Crop cameras look out of a robot's head through round windows. This part mounts one window in the head's panel.

Distances are along the lens axis from the panel's outer face.

- Panel: aluminium, 1.5 mm thick, with a 54.4 mm hole.
- Window: glass, 48 mm across and 3 mm thick, on a flat rubber ring 39 to 49 mm across and 1 mm thick. It is fitted from outside and should end flush, so that it wipes clean.
- Lens: front opening 22 mm, 11 mm inside the outer face; the barrel is 30 mm across. Rays leave at up to 30 degrees from the axis and mustn't be cut off.
- Strobe lights flash beside the windows, so stray reflections count.
- Hose spray from outside; no fasteners in the wet face.
- 250 a year.

All its surfaces are round about the lens axis, so it is turned from 6061-T6 tube.

The view sets the bore. A ray from the edge of the 22 mm opening at 30 degrees has moved out by 11 × tan 30° = 6.4 mm when it reaches the panel's face, so it needs 34.7 mm. I bore 38.

The glass lies in a recess 50 mm across and 4 mm deep. The rubber ring and the glass fill exactly that depth, so the window is flush with the rim. The step down to the 38 mm bore carries the ring. Nothing clamps the glass, so polyurethane adhesive fills the 1 mm gap round its edge and is wiped level with the rim. It holds the glass in the frame and keeps the spray out.

A 54 mm spigot centres the frame in the panel's hole. It is 6 mm long and ends 5 mm short of the lens. The flange is 66 mm across and covers the panel by nearly 6 mm all round. That is room for a bead of adhesive, which holds and seals without screws. Black anodising keeps the strobe's light from glinting into the lens.

CAD program (FreeCAD, mm):

```python
"""Port frame."""

import FreeCAD as App
import Part
from FreeCAD import Vector

PORT_D = 54
PORT_L = (6, 4)


def turned(points):
    """Revolves a profile of (diameter, z) about the z axis; a third number chamfers that corner."""
    corners = [Vector(p[0] / 2, 0, p[1]) for p in points]
    profile = []
    for i, p in enumerate(points):
        corner = corners[i]
        if len(p) > 2:
            before = (corners[i - 1] - corner).normalize()
            after = (corners[(i + 1) % len(corners)] - corner).normalize()
            profile += [corner + before * p[2], corner + after * p[2]]
        else:
            profile.append(corner)
    face = Part.Face(Part.makePolygon(profile + [profile[0]]))
    return face.revolve(Vector(0, 0, 0), Vector(0, 0, 1), 360)


spigot, rim = PORT_L
result = turned([(38, -spigot), (PORT_D, -spigot, 0.5), (PORT_D, 0), (66, 0), (66, rim, 1), (50, rim, 0.5), (50, 0), (38, 0)])

Part.show(result)
```
